Sixty a year are needed of the nut that turns a lead screw's rotation into the stroke of a small dosing slider. The screw is stainless, M2 x 0.4, greased, and turns at up to 1,500 rev/min. The slider is acetal, 14 mm high, with a 4.6 mm through bore on the screw's axis and a 0.3 mm lead-in at its top. Two 2 mm guide rods stand 5 mm to each side of that axis, and there is 14 mm of free height above the slider at the top of its travel. The nut pushes the slider down to dose and pulls it up to refill, with up to 28 N either way and 5 mN m of torque when the motor stalls. The slider can tilt by about 0.3° on its rods, and the nut must not jam on the screw when it does. It stays dry, above the liquid.

A metal thread this fine lasts longer than one cut in the acetal, and free-cutting brass runs well on greased stainless steel. The nut is turned, knurled, drilled and tapped in one chucking, so thread and seat are in line.

It goes in from above. A rim 6.4 mm across and 0.8 thick takes the downward push: 28 N on the 11 mm² outside the lead-in is 2.6 MPa on the acetal. The rim stays 0.8 mm clear of the rods.

The knurl is 4.68 mm across in the 4.6 mm bore. It holds against upward pull and torque: 28 N over some 45 mm² is 0.6 MPa of shear, and 5 mN m is only 2.2 N at its radius.

The nut is kept short, 4.5 mm in all. A tilt of 0.3° shifts one end of the thread by about 0.02 mm against the other, which the thread's play, about 0.1 mm on average, can absorb. A nut as long as the slider would shift by 0.07 mm.

The part in OpenSCAD (millimetres):

```openscad
// Drive nut.

$fn = 96;

LEAD_IN = 0.3;
LEAD_D = 2;
NUT_D = 4.68;
NUT_L = 3.7;
NUT_RIM_D = 6.4;
NUT_RIM = 0.8;

eps = 0.01;

difference() {
    // A profile of (radius, height) points, revolved about Z.
    rotate_extrude()
        polygon([
            [0, NUT_RIM],
            [NUT_RIM_D / 2, NUT_RIM],
            [NUT_RIM_D / 2, 0],
            [NUT_D / 2, 0],
            [NUT_D / 2, LEAD_IN - NUT_L],
            [NUT_D / 2 - LEAD_IN, -NUT_L],
            [0, -NUT_L]
        ]);

    // M2
    translate([0, 0, -NUT_L - eps])
        cylinder(d = LEAD_D, h = NUT_L + NUT_RIM + 2 * eps);
}
```
